- Two identical pieces together make a raised border round a long window in a rover's nose.
- The window is 970 long, measured round the nose, and 35 high. It is cut in a painted ABS band.
- The band's outer face, from the nose's middle to each side: radius 985 for 258, flat for 2, radius 150 through 75°, then straight.
- Under the window only 11 of band is left.
- The border carries no load. It must stay on in sun, frost and washing, and match the band's colour.
- Quantity: 100 a year, two to a rover.

The border only has to look even and stay stuck, so it is made of the band's own material. ABS on ABS grows at the same rate and takes the same paint. A thickness of 1 mm stands proud enough to read as an edge, and 5 mm of width fits on the 11 mm of band under the window.

A closed frame would waste the long strip inside it. Each piece is an L instead: one long side of 980 mm and one short end. The first covers the top and one end. The second is the same piece turned upside down, and covers the bottom and the other end.

The L is routed flat from sheet, so several nest in one another. A laser would melt the edges, and ABS gives off poisonous fumes under it. A 2 mm cutter leaves a radius of 1 mm in the inner corner, which does no harm. It is then bent hot over a form of the nose, which leaves no spring in it to lift the bonded ends. One drawing and one form serve both places.

The model, in build123d:

```python
"""Visor rim. An L; two of them frame the window. Drawn in place as the upper one: x runs forward from the rover's middle, y to the left, z up from the ground."""

import math
from collections import namedtuple
from build123d import *

Plan = namedtuple("Plan", "half_length half_width corner_r corner_angle flat")  # straight sides, round corners, bowed ends
Z = Vector(0, 0, 1)
BODY = Plan(568, 368, 150, 75, 2)
BELT_Z = 430
BAND_T, SEAM = 1.5, 0.5  # of ABS like tub and covers, so that all grow alike; two halves that meet at nose and tail
TRIM_T, BELT_TRIM, VISOR_RIM = 1, 8, 5  # the raised edges along the belt and round the visor
STRAP = (24, 53)  # bonded behind each seam of the band
BELT_LEDGE_T = 3
VISOR_X, VISOR_Z = 360, (329, 364)
HEAD_LENS_X, HEAD_LENS_FROM, HEAD_LENS_Z, HEAD_LENS_R = 376, 150, (331, 346), 7
TAIL_X = 366
TAIL_SLANT = 14
TAIL_Z = (394, 408)
MASK_T, MASK_LAP, LENS_T = 1.5, 10, 3
LIGHT_SLOT, LIGHT_PITCH = (42, 7), 52
TUB_LIP_Z = 329


def sin(degrees):
    return math.sin(math.radians(degrees))


def cos(degrees):
    return math.cos(math.radians(degrees))


def stretches(plan):
    """Half of a plan's rim from the middle of the nose, by the left side, to the tail: (length, radius), radius 0 where straight."""
    r, a, flat = plan.corner_r, plan.corner_angle, plan.flat
    bow = (plan.half_width - r * (1 - cos(a)) - flat * sin(a)) / cos(a)
    side = plan.half_length - r * sin(a) - flat * cos(a) - bow * (1 - sin(a))
    end = [(bow * math.radians(90 - a), bow), *([(flat, 0)] if flat else []), (r * math.radians(a), r)]
    return [*end, (2 * side, 0), *end[::-1]]


def half_rim(plan):
    return sum(length for length, _ in stretches(plan))


def rim_at(plan, x):
    """How far round the rim from the nose the straight side passes x."""
    return half_rim(plan) / 2 - x


def rim_point(plan, s, inset=0):
    """The point s round the rim from the nose (negative: by the right side), moved inward by inset."""
    x, y, turn, left = plan.half_length, 0, 0, abs(s)
    for length, r in stretches(plan):
        step = min(length, left)
        if r:
            x, y = x + r * (math.cos(turn + step / r) - math.cos(turn)), y + r * (math.sin(turn + step / r) - math.sin(turn))
            turn += step / r
        else:
            x, y = x - step * math.sin(turn), y + step * math.cos(turn)
        left -= step
    return Vector(x - inset * math.cos(turn), math.copysign(1, s) * (y - inset * math.sin(turn)))


def rim_parts(plan, s0, s1):
    """The rim between s0 and s1 as (from, to, radius)."""
    parts, s = [], 0
    for length, r in stretches(plan):
        parts += [(s, s + length, r), (-s - length, -s, r)] if s else [(-length, length, r)]
        s += length
    return sorted((max(a, s0), min(b, s1), r) for a, b, r in parts if min(b, s1) - max(a, s0) > 1e-6)


def rim_edges(plan, s0, s1, inset):
    spot = lambda s: rim_point(plan, s, inset)
    return [Edge.make_three_point_arc(spot(a), spot((a + b) / 2), spot(b)) if r else Edge.make_line(spot(a), spot(b)) for a, b, r in rim_parts(plan, s0, s1)]


def ribbon(plan, along, insets, zs, mode=Mode.ADD):
    """A strip that follows the rim between two places along it, two insets and two heights."""
    ends = [Edge.make_line(*(rim_point(plan, s, i) for i in insets)) for s in along]
    face = Face(Wire([*rim_edges(plan, *along, insets[0]), ends[1], *rim_edges(plan, *along, insets[1]), ends[0]]))
    extrude(Pos(0, 0, zs[0]) * face, zs[1] - zs[0], dir=Z, mode=mode)


Strip = namedtuple("Strip", "along inset thickness zs slots r", defaults=(0,))  # a strip rolled to the nose; those of the tail are turned round


def light_slots(s0, s1, z):
    count = int((s1 - s0) // LIGHT_PITCH)
    middles = [(s0 + s1) / 2 + (k - (count - 1) / 2) * LIGHT_PITCH for k in range(count)]
    return [((s - LIGHT_SLOT[0] / 2, s + LIGHT_SLOT[0] / 2), (z - LIGHT_SLOT[1] / 2, z + LIGHT_SLOT[1] / 2)) for s in middles]


HEAD_RUN = (HEAD_LENS_FROM, rim_at(BODY, HEAD_LENS_X))
across_nose = lambda x: (-rim_at(BODY, x), rim_at(BODY, x))
TAIL_RUN = across_nose(TAIL_X + TAIL_SLANT - 4)
HEAD_Z, TAIL_LENS_Z = sum(HEAD_LENS_Z) / 2, (TAIL_Z[1] + 0.5, BELT_Z - 5)
VISOR_END, MASK_END = rim_at(BODY, VISOR_X - MASK_LAP), rim_at(BODY, TAIL_X - MASK_LAP)
STRIPS = {
    "visor": Strip((-VISOR_END, VISOR_END), BAND_T, MASK_T, (TUB_LIP_Z, BELT_Z - BELT_LEDGE_T - STRAP[1]), light_slots(*HEAD_RUN, HEAD_Z) + light_slots(-HEAD_RUN[1], -HEAD_RUN[0], HEAD_Z)),
    "tail mask": Strip((-MASK_END, MASK_END), BAND_T, MASK_T, (TAIL_Z[0] - MASK_LAP, BELT_Z), light_slots(*TAIL_RUN, sum(TAIL_LENS_Z) / 2)),
    "head lens": Strip(HEAD_RUN, BAND_T - LENS_T, LENS_T, HEAD_LENS_Z, [], HEAD_LENS_R),
    "tail lens": Strip(TAIL_RUN, BAND_T - LENS_T, LENS_T, TAIL_LENS_Z, []),
    "belt trim": Strip((SEAM / 2, rim_at(BODY, -TAIL_X)), -TRIM_T, TRIM_T, (BELT_Z - BELT_TRIM, BELT_Z), []),
    "visor rim": Strip(across_nose(VISOR_X - VISOR_RIM), -TRIM_T, TRIM_T, (VISOR_Z[0], VISOR_Z[1] + VISOR_RIM), [((-VISOR_END, rim_at(BODY, VISOR_X)), (VISOR_Z[0] - 1, VISOR_Z[1]))]),
    "head LEDs": Strip(HEAD_RUN, BAND_T + MASK_T, 2.5, (HEAD_Z - 6, HEAD_Z + 6), []),
    "tail LEDs": Strip(TAIL_RUN, BAND_T + MASK_T, 2.5, (TAIL_LENS_Z[0] + 2, TAIL_LENS_Z[1] - 2), []),
}
name = "visor rim"

strip = STRIPS[name]
with BuildPart() as piece:
    ribbon(BODY, strip.along, (strip.inset, strip.inset + strip.thickness), strip.zs)
    if strip.r:
        fillet([e for e in piece.edges().filter_by(GeomType.LINE) if abs(e.length - strip.thickness) < 1e-3 and any((e.center() - rim_point(BODY, s, strip.inset)).cross(Z).length < strip.thickness for s in strip.along)], strip.r)
    for along, zs in strip.slots:
        ribbon(BODY, along, (strip.inset - 1, strip.inset + strip.thickness + 1), zs, Mode.SUBTRACT)

result = piece.part
```
